This bracket hangs from a sliding plate and guides a vertical lift. In the instrument's x and z, the plate's underside is at z 79.5, with M3 screws at x 22, 46 and 68 and 3 mm dowels at x 27 and 62, all 3.5 mm behind the guide face. On that face go a rail 12 wide and 60 long, centred at (56, 48), with M3 screws at z 23, 48 and 73, and a screw drive with M3 screws at x 12 and 32, z 56 and 72. The drive pushes up to 40 N, 14 mm in front of the face. An 8 mm rubber stop at x 78 travels from z 37 to 57 and must be caught at both ends. A sensor hangs at z 24.2 from M2.5 screws at x 74 and 82. A key must reach screws at x 43 and 66, z 62, from behind. A cable tie mount needs an M3 screw at (49, 25). The yearly need is 200.

The lift is only as upright as the angle between rail face and top edge, so both are milled in one set-up with the rail's dowel holes and the stop's slot. The material is 6061-T6, anodised.

The drive's moment is 40 x 14 = 560 N mm. Even at the row of key holes this gives only about 1 MPa. The top edge sets the thickness: at 7 mm an M3 thread keeps 2 mm of metal on each side.

Two 3 mm dowels at x 48.5 bear on the rail's side and set it upright. The slot is 28 x 9 mm, so its ends catch the 8 mm stop after 20 mm of travel. Two 8 mm holes let the key through. The plate reaches down to z 18, but from x 67 outward it stops at 24.2, where the sensor hangs from the edge.

The part in CadQuery (millimetres):

```python
"""Upright. The rail's face lies on y = 0."""

import cadquery as cq

SIDES = (-1, 1)
PITCH = {2: 0.4, 2.5: 0.45, 3: 0.5, 4: 0.7, 5: 0.8, 8: 1}  # M8 is fine
MILL_R = 3.5
DOWEL_D = 3
DOWEL_HOLE = 6
PRESS = 0.02  # dowel holes are reamed so much under size
REAM_STOCK = 0.2
REAM_RUN_OUT = 1.5
DECK_MID, DECK_T = 96, 6
DECK_Z = DECK_MID - DECK_T / 2
LIFT_TRAVEL = (0, 20)
LOW_LIFT = 5.2  # up to this height of lift a vane darkens the home sensor
STOP_D = 8
STOP_SLOT = 9
SENSOR_T = 6
SENSOR_HOLES = 8
RAIL_9 = dict(w=9, h=6.5, pitch=20, sink=3.5, top=10, gap=2, wide=20, long=28.9, along=10, across=15, deep=3)
RAIL_12 = dict(w=12, h=8, pitch=25, sink=4.5, top=13, gap=3, wide=27, long=34.7, along=15, across=20, deep=3.5)
RAIL_DOWEL_AT = ((-45, 45), (-15, 6), (-50, 50), (-45, 45))  # each rail is set against two dowels
BLOCK_SCREW_X, BLOCK_SCREW_Z = 10, (-6, -22)
HOLDER_T = 6
SHIFT_LEDGE = 3.5
SHIFT_Z = DECK_Z - RAIL_9["top"] - SHIFT_LEDGE
UPRIGHT_X, UPRIGHT_T, UPRIGHT_FOOT = (8, 88), 7, 18
UPRIGHT_SCREW_X = (22, 46, 68)
UPRIGHT_DOWEL_X = (27, 62)
LIFT_RAIL_X = 56
LIFT_RAIL_Z = 48
LIFT_RAIL_L = 60
LIFT_DRIVE_X, LIFT_DRIVE_Z = 22, 50
LIFT_PLATE_FOOT = 22
LIFT_STOP, SENSOR_LEAD_Z, KEY_WAY = (78, 37), 25, 8
VANE_X = 78
LIFT_SENSOR_Z = LIFT_PLATE_FOOT - HOLDER_T + LOW_LIFT + SENSOR_T / 2
SENSOR_STEP_X = 67
ARM_SCREW_X = (43, 66)
ARM_SCREW_Z = 62
TIE_SCREW = 7
UPRIGHT_TIE_X = 42


def both(size, middle=0):
    return middle - size / 2, middle + size / 2


def rail_holes(rail, length, middle=0):
    count = int((length - 10) // rail["pitch"]) + 1
    return [middle + (k - (count - 1) / 2) * rail["pitch"] for k in range(count)]


LIFT_RAIL_SCREWS = rail_holes(RAIL_12, LIFT_RAIL_L, LIFT_RAIL_Z)
BLOCK_SCREWS = [(s * BLOCK_SCREW_X, z) for s in SIDES for z in BLOCK_SCREW_Z]
BLOCK_FEET = [(LIFT_DRIVE_X + x, LIFT_DRIVE_Z - z) for x, z in BLOCK_SCREWS]
RAIL_DOWELS = [(LIFT_RAIL_X - (RAIL_12["w"] + DOWEL_D) / 2, LIFT_RAIL_Z + along) for along in RAIL_DOWEL_AT[1]]


def drilled(d, depth, drill, drill_depth):
    """A hole's cutter, its mouth at the origin and its drill point down."""
    return (
        cq.Workplane("XZ")
        .polyline([
            (0, 0), (d / 2, 0), (d / 2, -depth),
            (drill / 2, -depth), (drill / 2, -drill_depth), (0, -drill_depth - 0.3 * drill),
        ])
        .close()
        .revolve(360, (0, 0, 0), (0, 1, 0))
    )


def tapped(d, depth):
    return drilled(d, depth, d - PITCH[d], depth + 3 * PITCH[d])


def reamed(d, depth, under=0):
    return drilled(d - under, depth, d - REAM_STOCK, depth + REAM_RUN_OUT)


left, right = UPRIGHT_X
upright = (
    cq.Workplane("XZ")  # the home sensor hangs in the step
    .polyline([
        (left, UPRIGHT_FOOT), (SENSOR_STEP_X, UPRIGHT_FOOT), (SENSOR_STEP_X, LIFT_SENSOR_Z),
        (right, LIFT_SENSOR_Z), (right, SHIFT_Z), (left, SHIFT_Z),
    ])
    .close()
    .extrude(-UPRIGHT_T)
    .edges("|Y")
    .edges(cq.selectors.NearestToPointSelector((SENSOR_STEP_X, UPRIGHT_T / 2, LIFT_SENSOR_Z)))
    .fillet(MILL_R)
    # its ends stop the rubber sleeve
    .pushPoints([(LIFT_STOP[0], LIFT_STOP[1] + sum(LIFT_TRAVEL) / 2)])
    .slot2D(LIFT_TRAVEL[1] - LIFT_TRAVEL[0] + STOP_D, STOP_SLOT, 90)
    .cutBlind(-UPRIGHT_T)
    # to reach the screws that tension the belt
    .pushPoints([(x, ARM_SCREW_Z) for x in ARM_SCREW_X])
    .circle(KEY_WAY / 2)
    .cutBlind(-UPRIGHT_T)
    .pushPoints([(LIFT_RAIL_X, z) for z in LIFT_RAIL_SCREWS] + BLOCK_FEET + [(UPRIGHT_TIE_X + TIE_SCREW, SENSOR_LEAD_Z)])
    .circle(3 / 2)
    .cutBlind(-UPRIGHT_T)
    .pushPoints(RAIL_DOWELS)
    .circle((DOWEL_D - PRESS) / 2)
    .cutBlind(-UPRIGHT_T)
)
for x in UPRIGHT_SCREW_X:
    upright = upright.cut(tapped(3, 9).translate((x, UPRIGHT_T / 2, SHIFT_Z)))
for x in UPRIGHT_DOWEL_X:
    upright = upright.cut(reamed(DOWEL_D, DOWEL_HOLE, PRESS).translate((x, UPRIGHT_T / 2, SHIFT_Z)))
for x in both(SENSOR_HOLES, VANE_X):
    upright = upright.cut(
        tapped(2.5, 5).rotate((0, 0, 0), (1, 0, 0), 180).translate((x, UPRIGHT_T / 2, LIFT_SENSOR_Z))
    )

result = upright
```
